- Closes the back of a robot hand's palm over boards and wiring.
- Axes from the arm face, in the fingers' plane: x across, y toward the fingers, z out of the palm, so the back is −z.
- Back plate: outer face at z −20.5, 3 mm thick. Behind it the wrist piece has M2 threads at (±8, 12.5).
- Two screws that lock the hand to the arm, at (±28, 12.5), are turned from outside with a 2.5 mm hex key.
- Wrist flange: 72 mm diameter about z 4, up to y 9, with a 24 mm bay at the back for the cable's plug.
- Palm shell: meets this part at z −5.3 and sends 2.2 mm tapping screws down at (±19.5, 130.5), reaching z −11.
- Finger units, 26.4 mm wide and down to z −23, leave the front at x −40, 0 and 40.
- Finger boards' screw heads reach z −26.3 inside.
- Load: the 2.2 kg hand laid on its back, 22 N.
- Yearly need: 20.

This is a large curved shell with bosses inside, needed 20 times a year. Printing it in PA12 powder avoids a mould, and paint gives the finish. The wall is 2 mm, but 1.6 mm across the wrist end and the front.

At the wrist, two 6.6 mm bosses stand on the back plate and take M2 screws through it into the wrist piece. At the front, two 7 mm pillars rise to the seam. Their 1.75 mm holes take the last 5.7 mm of each tapping screw, so the same screws close both shells.

The hand must leave the arm with this shell in place. Two 4.4 mm holes therefore let the hex key through to the lock screws, and a 24 mm slot in the wrist edge admits the cable's plug.

Each finger opening is 31 mm wide and reaches z −26. That leaves 2.3 mm at each side of a unit and 3 mm beneath it.

The part in build123d (millimetres):

```python
"""Back shell."""

import math
from functools import cache
from build123d import *

FINGER_PITCH, OUTER_ROOT_Y, MIDDLE_ROOT_Y = 40, 150, 155
FINGER_ROOTS = ((-FINGER_PITCH, OUTER_ROOT_Y), (0, MIDDLE_ROOT_Y), (FINGER_PITCH, OUTER_ROOT_Y))
WRIST_Z = 4
CLEARANCE = {1.6: 1.8, 2: 2.2, 2.5: 2.7, 3: 3.4, 6: 6.6}
CAP_HEAD = {1.6: (3, 1.5), 2: (3.8, 1.5), 2.5: (4.5, 2)}  # ISO 4762: head, key
PAN_HEAD = {1.6: (3.2, 1.3), 2: (4, 1.6), 2.2: (4.2, 1.8)}  # ISO 7045 and 7049: head, height
BASE_HALF_HEIGHT = 17.5
CHEEK_THICK = 3
BASE_TOP = BASE_HALF_HEIGHT + CHEEK_THICK
SEAM = 0.3
PALM_ROWS = [(0.5, -45, 46, -33.5, 41.4, 0, 2, 0.76, 0.6, 0.6, 0.66), (4, -48, 49.5, -34.7, 42.3, 0, 2, 0.78, 0.62, 0.62, 0.68),
             (14, -49.3, 54, -35, 40.5, 0, 0, 0.88, 0.68, 0.68, 0.76), (28, -49.3, 59.5, -35, 37.5, 2, -2, 1.0, 0.76, 0.7, 0.8),
             (42, -49.3, 64, -35, 36, 6, -2, 1.0, 0.8, 0.76, 0.82), (53, -49.4, 66.5, -35, 35.5, 6, -2, 1.02, 0.8, 0.78, 0.84),
             (65, -57.8, 67.8, -34.6, 35, 2, -2, 1.0, 0.8, 0.8, 0.88), (78, -58.8, 68, -34, 33.2, 0, -2, 0.98, 0.81, 0.87, 0.95),
             (90, -58.8, 67.2, -33.2, 31, -4, -2, 1.0, 0.87, 0.95, 1.01), (102, -58.8, 66, -32.4, 28.2, -10, -2, 1.04, 0.99, 1.0, 1.04),
             (117, -58.8, 64.3, -31.4, 27.3, -14, -2, 1.05, 1.05, 1.04, 1.06), (130, -58.8, 62.8, -29.8, 26.6, -14, -2, 1.06, 1.08, 1.04, 1.06),
             (141, -58.2, 61.6, -28.6, 24.6, -14, -2, 1.06, 1.08, 1.04, 1.06)]
SHELL_WALL, PARTING_Z = 2, -5
PALM_FRONT = ((-62, 128.5), (0, 135.2), (62, 128.5))
KNUCKLE_WINDOW = (31, -26, 22)  # width, from z, to z
PALM_SCREW_Y, PILLAR_X, PILLAR_Y, PILLAR_SEAT = 117, 19.5, 130.5, -1.5
WRIST_SCREW_Y = 12.5
PALM_SHELL_SCREW_X = 33
PANEL_SCREW_X = -39.5
BACK_SCREW_X = 8
PANEL_PEG = (-6, 40)
PLATE_THICK = 3
PLATE_TOP = BASE_TOP + PLATE_THICK
FLANGE_D = 72
FLANGE_THICK = 9
BAY_WIDTH = 24
STUD_X = (-28, 28)
KEY_HOLE_D = 3.4


def facing(at, way):
    """The plane at a point whose normal is the given way."""
    return Plane(origin=at, z_dir=way)


def slab(x, y, z):
    """A box between two values of x, y and z."""
    return Solid.make_box(abs(x[1] - x[0]), abs(y[1] - y[0]), abs(z[1] - z[0]), Plane((min(x), min(y), min(z))))


def rod(at, way, d, length):
    return Solid.make_cylinder(d / 2, length, facing(at, way))


def head_room(d):
    return max(CAP_HEAD.get(d, (0,))[0], PAN_HEAD.get(d, (0,))[0]) + 0.4


def counterbored(seat, way, d, depth, above=30):
    """A clearance hole from the head's seat onward, and room for the head above the seat."""
    return rod(seat, way, CLEARANCE.get(d, d + 0.3), depth).fuse(rod(seat, -Vector(way), head_room(d), above))


def outline(corners):
    """A face from corners (u, v) or (u, v, radius)."""
    with BuildSketch() as sketch:
        Polygon(*[c[:2] for c in corners], align=None)
        for u, v, *radius in corners:
            if radius:
                fillet(sketch.vertices().sort_by_distance((u, v, 0))[0], radius[0])
    face = sketch.face()
    return face if face.normal_at().Z > 0 else -face


def prism(face, axis, start, end):
    """A face drawn in (x, y), (y, z) or (x, z), run along z, x or y between two values."""
    plane = {"z": Plane.XY.offset(start), "x": Plane.YZ.offset(start), "y": Plane.XZ.offset(-end)}[axis]
    return Solid.extrude(plane * face, plane.z_dir * (end - start))


def even(rows, count):
    """Rows at even steps, on curves that pass through the given ones and never overshoot them."""
    steps = [math.hypot(b[0] - a[0], max(abs(v - u) for u, v in zip(a[1:5], b[1:5]))) for a, b in zip(rows, rows[1:])]
    rates = [[(v - u) / h for u, v in zip(a, b)] for a, b, h in zip(rows, rows[1:], steps)]
    slopes = [rates[0], *([2 * p * q / (p + q) if p * q > 0 else 0 for p, q in zip(a, b)] for a, b in zip(rates, rates[1:])), rates[-1]]
    out = []
    for i in range(count):
        s, k = i * sum(steps) / (count - 1), 0
        while k < len(steps) - 1 and s > steps[k]:
            s, k = s - steps[k], k + 1
        t, h = s / steps[k], steps[k]
        out.append([(1 + 2 * t) * (1 - t) ** 2 * a + t * (1 - t) ** 2 * h * p + t * t * (3 - 2 * t) * b + t * t * (t - 1) * h * q
                    for a, b, p, q in zip(rows[k], rows[k + 1], slopes[k], slopes[k + 1])])
    return out


def sculpted(rows, inset=0.0, count=18, closed=(0, 0)):
    """A smooth body along y through rows of four curved corners; with inset, the body that much under its skin. closed: which ends move in too."""
    rows, wires = even(rows, count), []
    for i, (y, x0, x1, z0, z1, crown, mid, *full) in enumerate(rows):
        a, b = rows[max(i - 1, 0)], rows[min(i + 1, count - 1)]
        leans = [math.atan2(b[j] - a[j], b[0] - a[0]) * way for j, way in zip(range(1, 5), (-1, 1, -1, 1))]
        along = sum(leans) / 4 if closed[i > count / 2] else 0
        x0, x1, z0, z1 = (v + way * inset * math.cos(lean) * (1 if along else 1 + math.tan(lean) ** 2 / 2) for v, way, lean in zip((x0, x1, z0, z1), (1, -1, 1, -1), leans))
        y += inset * math.sin(along)
        ends = [(x0, mid), (crown, z1), (x1, mid), (crown, z0)]
        edges = []
        for p, q, corner, k in zip(ends, ends[1:] + ends[:1], ((x0, z1), (x1, z1), (x1, z0), (x0, z0)), full):
            p, q, corner = (Vector(u, y, v) for u, v in (p, q, corner))
            edges.append(Edge.make_bezier(p, p + (corner - p) * k, q + (corner - q) * k, q))
        wires.append(Wire(edges))
    return Solid.make_loft(wires)


@cache
def palm_skin(inset=0.0):
    return sculpted(PALM_ROWS, inset, 24)


def palm_plan(inset=0.0):
    """The palm between its wrist face and its curved front."""
    left, middle, right = [(x, y - inset) for x, y in PALM_FRONT]
    start = PALM_ROWS[0][0] + inset if inset else -5
    with BuildSketch() as plan:
        with BuildLine():
            ThreePointArc(left, middle, right)
            Polyline(right, (80, right[1] - 4), (80, start), (-80, start), (-80, left[1] - 4), left)
        make_face()
    return prism(plan.face(), "z", -50, 50)


PALM_SCREWS = [(x, PALM_SCREW_Y, PLATE_TOP + 1.5) for x, _ in FINGER_ROOTS]
PALM_WRIST_SCREW, PANEL_SCREW = (PALM_SHELL_SCREW_X, WRIST_SCREW_Y, BASE_TOP + 2), (PANEL_SCREW_X, WRIST_SCREW_Y, BASE_TOP + 2)
BACK_SCREWS = [(x, WRIST_SCREW_Y, -BASE_TOP - 2) for x in (-BACK_SCREW_X, BACK_SCREW_X)]
PILLARS = [(x, PILLAR_Y, PILLAR_SEAT) for x in (-PILLAR_X, PILLAR_X)]


@cache
def palm_hull():
    """Palm shell, hinge panel and back shell, before they are parted."""
    width, low, high = KNUCKLE_WINDOW
    with BuildPart() as room:
        add(palm_skin(SHELL_WALL))
        add(palm_plan(SHELL_WALL - 0.4), mode=Mode.INTERSECT)
        bosses = [rod((x, y, PLATE_TOP), (0, 0, 1), 8, 20) for x, y, _ in PALM_SCREWS]
        bosses += [rod((x, y, BASE_TOP), (0, 0, 1), 6.2, 30) for x, y, _ in (PALM_WRIST_SCREW, PANEL_SCREW)]
        bosses += [rod((x, y, -BASE_TOP), (0, 0, -1), 6.6, 30) for x, y, _ in BACK_SCREWS]
        bosses += [rod((x, y, -40), (0, 0, 1), 7, 80) for x, y, _ in PILLARS]
        bosses += [rod((*PANEL_PEG, PLATE_TOP), (0, 0, 1), 5, 30)]
        add(bosses, mode=Mode.SUBTRACT)
    with BuildPart() as hull:
        add(palm_skin())
        add(palm_plan(), mode=Mode.INTERSECT)
        add(room.part, mode=Mode.SUBTRACT)
        add(rod((0, -1, WRIST_Z), (0, 1, 0), FLANGE_D + 0.8, FLANGE_THICK + 1.2), mode=Mode.SUBTRACT)
        for x, y in FINGER_ROOTS:
            add(prism(outline([(x - width / 2, low, 2), (x + width / 2, low, 2), (x + width / 2, high, 2), (x - width / 2, high, 2)]), "y", y - 26, y), mode=Mode.SUBTRACT)
    return hull.part


with BuildPart() as shell:
    add(palm_hull())
    add(slab((-90, 90), (-10, 160), (PARTING_Z - SEAM, 60)), mode=Mode.SUBTRACT)
    add([counterbored(at, (0, 0, 1), 2, 6) for at in BACK_SCREWS], mode=Mode.SUBTRACT)
    add([rod((x, WRIST_SCREW_Y, -BASE_TOP), (0, 0, -1), KEY_HOLE_D + 1, 20) for x in STUD_X], mode=Mode.SUBTRACT)  # for the key that locks the hand to its flange
    add(slab((-BAY_WIDTH / 2, BAY_WIDTH / 2), (-1, FLANGE_THICK + 0.6), (-60, -BASE_TOP)), mode=Mode.SUBTRACT)  # for the plug of the arm's cable
    add([rod((x, y, PARTING_Z), (0, 0, -1), 1.75, 9) for x, y, _ in PILLARS], mode=Mode.SUBTRACT)

result = shell.part
```
